This piece joins a wheel's steering bracket to the tip of its swing arm and keeps the steering axis upright. Positions are (along the arm from the steering axis, height above ground), in mm.

- The arm's inner face lies against it, from height 330 to 420. It offers M6 threads at (-50, 342), (-36, 378), (-14, 342) and (10, 409), and two 6 mm dowels, already pressed in, at (-50, 408) and (10, 342).
- A cable hole of 26 mm goes through the arm at (-6, 385). An M25 x 1.5 conduit fitting must be held there from the inboard side.
- On the outboard side a horizontal platform, 6 mm thick with its underside at 304, meets it from -56 to 50.
- An upright gusset runs along its edge at 50, up to 422.

A stone can push the wheel with 250 N fore and aft at the ground. Eight a year.

The blow acts 375 mm below the dowels' middle, so it twists the joint with 94 N m. Across 89 mm between the dowels, and with the push itself, that is about 1.15 kN on one of them. In 6 mm plate a 6 mm hole then sees 32 MPa, which 6061-T6 bears easily.

The plate is 112 x 118 mm, laser-cut. It reaches from the platform's underside at 304 up to 422, so platform and gusset can both be welded along their full length.

The screws get 6.6 mm clearance holes and only clamp. The dowels' holes are reamed to 6.05 mm, a slip fit, so the bracket comes off the arm and goes back at the same angle. They are reamed after welding in a jig that rests on the platform, because that face sets the steering axis. The M25 thread is cut in the plate itself and saves a nut.

The model, in CadQuery:

```python
"""Shelf back."""

import cadquery as cq

PLATE = 6
SHELF_Z, SHELF_TOP = 310, 422
SHELF_END = 50
BACK_FREE = 62
SHELF_BOLTS = [(-50, 342), (-36, 378), (-14, 342), (10, 409)]  # along the arm, height
SHELF_DOWELS = [(-50, 408), (10, 342)]
WHEEL_LEAD = (-6, 385)
FITTING_THREAD = 25
DOWEL_HOLE = 6.05
CLEAR = {3: 3.4, 4: 4.5, 5: 5.5, 6: 6.6, 8: 9}  # ISO 273, medium


back = (
    cq.Workplane("XY", origin=(-BACK_FREE, SHELF_Z - PLATE, -PLATE / 2))
    .box(BACK_FREE + SHELF_END, SHELF_TOP - SHELF_Z + PLATE, PLATE, centered=False)
    .edges("|Z and <X")
    .fillet(4)
    .faces(">Z")
    .workplane(origin=(0, 0, 0))
    .pushPoints(SHELF_BOLTS)
    .hole(CLEAR[6])
    .pushPoints(SHELF_DOWELS)
    .hole(DOWEL_HOLE)
    .pushPoints([WHEEL_LEAD])
    .hole(FITTING_THREAD)
)

result = back
```
